Each charging dock has two sprung contacts that touch metal plates under a robot vacuum. They carry 0.6 A at 19 V, and each should press with about 0.65 N, through thousands of dockings.

Place it from its single 2.2 mm screw, heights from the floor. The contact lies against the underside of a plastic plate, at height 4.5; the plate's top is at 6.5. From 51.5 to 66.5 mm ahead of the screw the plate has an opening 9.4 mm wide. The robot's plate comes to rest above it: centre 60.5 mm from the screw, 15 mm long, underside at 9.1. It slides in toward the screw and leaves the same way. From 10 to 18 mm ahead of the screw, two ribs 8.3 mm apart stand 1.5 mm down from the plate and keep the contact from turning. A closing sole lies below, with its top at 1.7. The lead is soldered on 7 mm behind the screw. Dust and damp are normal there. We need 600,000 a year.

A long leaf keeps the force steady when heights vary, and here there are 60 mm to use. I make it 8 mm wide and 0.8 mm thick in phosphor bronze, which springs, conducts and solders, and plate it with nickel.

At its end a hump rises through the opening to 9.4, so the robot pushes it down by 0.3 mm. Both flanks slope at 45 degrees and the crest is rounded, so the plate slides on and off. The free end's top stands at about 7.2, below the plate that arrives. The plastic lets the crest rise no higher than 9.4, so a plate that rests more than 0.3 mm too high is not touched: if the tolerances of robot and dock add up to more, the hump must rise by the difference.

The leaf's stiffness is 3 x 110,000 x 0.34 / 60.5³ = 0.51 N/mm. The 0.3 mm alone give 0.15 N, and a leaf made straight would press with no more, so this one is formed to sit preloaded against the plastic by 1 mm. The program draws it free: it curves up evenly from 3 to 30 mm ahead of the screw and runs straight from there, with the crest 1 mm higher than it sits. Curved there, where it bends most, it lies straight under the plastic to within 0.1 mm once it is screwed on, and the crest comes to 9.4. The robot then holds it 1.3 mm below its free height: 1.3 x 0.51 = 0.66 N. At 0.66 N the section through the screw hole sees about 68 MPa, far below the yield of hard bronze. A 9 mm tail takes the lead.

CAD program (OpenSCAD, mm):

```openscad
// Dock contact, free, before the dock's plastic holds it down. Leaf about its screw, with a hump that rises at 45 degrees.
// x runs ahead from the screw; z = 0 is the leaf's underside at the screw, 3.7 above the floor.

$fn = 96;
eps = 0.01;

THIN = 2;
SMALL_CLEAR = 2.5;
BELLY = 9.5;
PAD_X = -113.5;
PAD_T = 0.4;
DOCK_BASE = 6.5;
CONTACT_SCREW_X = -174;
CONTACT_W = 8;
CONTACT_T = 0.8;
CONTACT_BEND = 3;
CONTACT_PRESS = 0.3;

CONTACT_Z = DOCK_BASE - THIN - CONTACT_T;
CONTACT_TAIL = 9;
CONTACT_LEG = 3.8;
CONTACT_RISE = BELLY - PAD_T + CONTACT_PRESS - CONTACT_Z + (CONTACT_BEND + CONTACT_T) * (sqrt(2) - 1);  // to the corner of its crest, outside
CONTACT_CREST = PAD_X - CONTACT_SCREW_X;
CONTACT_PRELOAD = 1;  // how much higher the crest stands when free
CONTACT_BOW = [3, 30];  // where the leaf curves up to it
BOW_STEPS = 24;

function unit(v) = v / norm(v);

// The arc of radius r that rounds the corner p between a and b.
function rounded(a, p, b, r) =
    let (
        u = unit(a - p),
        v = unit(b - p),
        half = acos(u * v) / 2,
        centre = p + unit(u + v) * r / sin(half),
        first = p + u * r / tan(half) - centre,
        from = atan2(first[1], first[0]),
        turn = sign(cross(p - a, b - p)) * (180 - 2 * half),
        steps = ceil($fn * abs(turn) / 360)
    )
    [for (i = [0:steps]) centre + r * [cos(from + turn * i / steps), sin(from + turn * i / steps)]];

// Where a point of the straight, seated leaf lies when the leaf is free; for points ahead of the curve's start.
function freed(x, z) =
    let (
        start = CONTACT_BOW[0],
        end = CONTACT_BOW[1],
        radius = (end - start) * (CONTACT_CREST - (start + end) / 2) / CONTACT_PRELOAD,
        angle = (min(x, end) - start) / radius * 180 / PI,
        beyond = max(x - end, 0)
    )
    [start + (radius - z) * sin(angle) + beyond * cos(angle),
     radius - (radius - z) * cos(angle) + beyond * sin(angle)];

t = CONTACT_T;
r = CONTACT_BEND;
x = CONTACT_CREST;
z = CONTACT_RISE;
leg = CONTACT_LEG;
d = t * sqrt(2);
start = CONTACT_BOW[0];
end = CONTACT_BOW[1];

// Corners of the hump, from the end of the bow to the tip and back.
under = [freed(end, 0), freed(x - z + d, 0), freed(x, z - d), freed(x + leg - d / 2, z - leg - d / 2)];
over = [freed(x + leg, z - leg), freed(x, z), freed(x - z + t, t), freed(end, t)];

side = [
    [-CONTACT_TAIL, 0],
    for (i = [0:BOW_STEPS]) freed(start + (end - start) * i / BOW_STEPS, 0),
    each rounded(under[0], under[1], under[2], r + t),
    each rounded(under[1], under[2], under[3], r),
    under[3],
    over[0],
    each rounded(over[0], over[1], over[2], r + t),
    each rounded(over[1], over[2], over[3], r),
    for (i = [0:BOW_STEPS]) freed(end - (end - start) * i / BOW_STEPS, t),
    [-CONTACT_TAIL, t]
];

difference() {
    rotate([90, 0, 0])
        linear_extrude(height = CONTACT_W, center = true)
            polygon(side);
    translate([0, 0, -eps])
        cylinder(d = SMALL_CLEAR, h = t + 2 * eps);
}
```
